Each lifting tower of a tray store has a front and a rear column. Two of these parts, one above the other, hold the pair together.

Requirements, measured from the middle of the part:
- The columns' facing sides are upright, 300 mm wide and 870 mm apart, and flat but for corners rounded to 10 mm. One column of each pair has a 6 mm vent hole at the middle of each part's end. The part's outer side lies flush with the columns' outer faces.
- The lower part of each tower carries two steel seats on its top, 80 mm long, centred 250 mm either side of the middle.
- On one tower a 95 kg control cabinet hangs on the outer sides of both parts, on M8 studs 350 mm either side of the middle and at mid-height.
- The columns must not rack along the line when trays start and stop.
- Dry, dusty hall.
- The welded frame can't be machined afterwards.
- 24 a year.

This part has to keep two columns square to each other and offer flat faces on its top and outer side. A length of 100 x 50 x 5 mm rectangular tube in S235 does both, standing on its narrow side.

The load is small. Half the cabinet's weight is 466 N, or 233 N a stud, 85 mm from the column. That is 20 N m on a section modulus of 31,600 mm³, under 1 MPa. Stiffness at the joints sets the height: 100 mm gives a tall joint at each end against racking, and an 80 mm flat for the studs. The 50 mm width leaves a 30 mm flat under the seats.

Both ends are sawn square at 870 mm, the distance between the columns, so nothing needs machining after welding. The outer wall ends over the columns' rounded corners, with a gap of 1.3 mm at its inside that widens outward. The weld fills this groove, and is ground flush by hand where the cabinet lies against it. The tube has no holes of its own. As it is welded shut at both ends, it vents through the 6 mm hole in one column.

CAD program (CadQuery, mm):

```python
"""Tie."""

import cadquery as cq

TUBE, WALL = 100, 5  # EN 10219 hollow sections, corner radius twice the wall
COLUMN_D = 150
CHAIN_Y = 510
INNER_Y = CHAIN_Y - COLUMN_D / 2
TIE_W = 50

width = TIE_W
height = TUBE
wall = WALL
length = 2 * INNER_Y

bore = (
    cq.Workplane("XY")
    .box(width - 2 * wall, length, height - 2 * wall)
    .edges("|Y")
    .fillet(wall)
)

result = (
    cq.Workplane("XY")
    .box(width, length, height)
    .edges("|Y")
    .fillet(2 * wall)
    .cut(bore)
)
```
